Two cables leave a robot's column and run forward under a moving conveyor belt. Cover them, so that the belt can't touch them and a leaking parcel can't drip into the column. The datum is the column's axis on the top of a flat tray. The tray has a 50 mm hole there and a 32 mm wide slot from it to the front, where a wall stands at 217 mm. The wall is open 37 mm to each side of the slot's middle and 8 mm up from the tray; the cables must be able to rise out of the slot and pass through there. Cable ties stand 3.3 mm above the tray. The belt passes 8 mm above it. Nuts on both sides leave 41 mm of half width, and from 180 mm forward the wall's feet, which stand on the tray, leave 37 mm. The cover lies on foam tape, 8 mm wide and 4 mm thick. One per robot makes 1,000 a year.

Height is the scarce thing. The tape takes 4 mm of the 8, which clears the ties by 0.7 mm. A flat sheet of 1.5 mm then leaves 2.5 mm to the belt. Aluminium doesn't rust when a parcel leaks, and the sheet carries no load.

The width follows from the hole: 25 mm of radius, 1 mm of margin and 8 mm of tape make 34 mm to each side, or 68 mm in all. That stays 7 mm clear of the nuts and 3 mm clear of the wall's feet. The same sum puts the rear end 34 mm behind the axis. In front the lid stops at 204 mm, so that the cables come out 13 mm before the wall.

The rear corners have 20 mm radii. The lid is laser-cut and needs no holes. Its burr side faces down, away from the belt. The front edge is deburred, as the cables rise past it on their way out.

The model, in build123d:

```python
"""Duct lid. It keeps the belt off the cables, and what leaks from a parcel out of the column.

The origin is on the column's axis, at the lid's underside, 4 mm above the tray; the front faces -y.
"""

from build123d import *

LID = (68, 204, 1.5)  # width, reach, thickness


def outline(corners):
    """A flat face through corners (x, y) or (x, y, radius)."""
    if sum(a[0] * b[1] - b[0] * a[1] for a, b in zip(corners, [*corners[1:], corners[0]])) < 0:
        corners = corners[::-1]
    face = Face(Wire.make_polygon([c[:2] for c in corners]))
    for x, y, radius in (c for c in corners if len(c) == 3):
        face = face.fillet_2d(radius, [face.vertices().sort_by_distance((x, y, 0))[0]])
    return face


def mirrored(half):
    """The corners of one half, and those of the other one."""
    return [*half, *((-c[0], *c[1:]) for c in half[::-1])]


def lid_outline(inset):
    """The lid's edge at inset 0. The tape's width as inset gives the tape's inner edge, which runs out past the front end, so that the tape is open there."""
    half = LID[0] / 2 - inset
    return outline(mirrored([(half, -LID[1] - inset, 2), (half, half, 20 - inset)]))


with BuildPart() as lid:
    extrude(lid_outline(0), LID[2])

result = lid.part
```
